- A grip at each end of a preamplifier's front, for drawing it out of a shelf.
- Datum: the front panel's face.
- Each end stands in a round socket of 8.2 mm bore, 3 mm deep, whose floor is 1.5 mm in front of the panel. The sockets are 49 mm apart, one above the other.
- The floors have 5.5 mm holes. From floor to the rear of the clamped stack, washer included, is 8.1 mm; it can be reached from behind.
- Pull: 70 N forward, no lasting bend.
- Finger room: at least 24 mm between panel and grip.
- Reach: at most 45 mm in front of the panel.
- Handled daily, indoors; it must not rust or wear dull.
- 6,000 a year.

The sockets call for a round bar, so the handle is one piece of 8 mm S235 rod, bent to a U and nickel plated. As a simple beam over 49 mm it sees 70 × 49 / 4 = 860 N·mm, or 17 MPa, far below yield.

The grip's centre line is 31 mm in front of the panel. That leaves 27 mm for fingers and puts the outer face at 35 mm. The bends have a 12 mm centre-line radius, one and a half times the rod, which bends without wrinkling.

Both ends are tapped M5, 9.5 mm deep in an 11 mm drilled hole. An M5 × 16 screw from behind passes 8.1 mm of stack and engages 7.9 mm of thread, over one and a half diameters. The wall around the thread is 1.5 mm. The hole ends well within the 17.5 mm straight leg, clear of the bend.

The model, in OpenSCAD:

```openscad
// Handle. z = 0 is at the sockets' floors, 1.5 mm in front of the panel's face; z runs toward the user, y up.

$fn = 96;

HANDLE_PITCH = 49;
HANDLE_D = 8;
HANDLE_R = 12;
HANDLE_OUT = 31;
HANDLE_THREAD = 5;
HANDLE_CORE = 4.2;
HANDLE_TAP_L = 9.5;
HANDLE_DRILL_L = 11;
SLEEVE_FLOOR = 1.5;

eps = 0.01;

// A blind hole up from z = 0 that ends in the point of a 140 degree drill.
module drilled(d, depth) {
    rotate_extrude()
        polygon([[0, -eps], [d / 2, -eps], [d / 2, depth], [0, depth + 0.182 * d]]);
}

leg = HANDLE_OUT - SLEEVE_FLOOR;
half = HANDLE_PITCH / 2;

module hole() {
    drilled(HANDLE_CORE, HANDLE_DRILL_L);
    translate([0, 0, -eps])
        cylinder(d = HANDLE_THREAD, h = HANDLE_TAP_L + eps);
}

// One leg and its bend, on the +y side.
module side() {
    translate([0, half, 0])
        cylinder(d = HANDLE_D, h = leg - HANDLE_R + eps);
    translate([0, half - HANDLE_R, leg - HANDLE_R])
        rotate([90, 0, 90])
            rotate_extrude(angle = 90)
                translate([HANDLE_R, 0])
                    circle(d = HANDLE_D);
}

module bar() {
    translate([0, 0, leg])
        rotate([90, 0, 0])
            cylinder(d = HANDLE_D, h = HANDLE_PITCH - 2 * HANDLE_R + 2 * eps, center = true);
}

difference() {
    union() {
        side();
        mirror([0, 1, 0]) side();
        bar();
    }
    for (y = [-half, half])
        translate([0, y, 0]) hole();
}
```
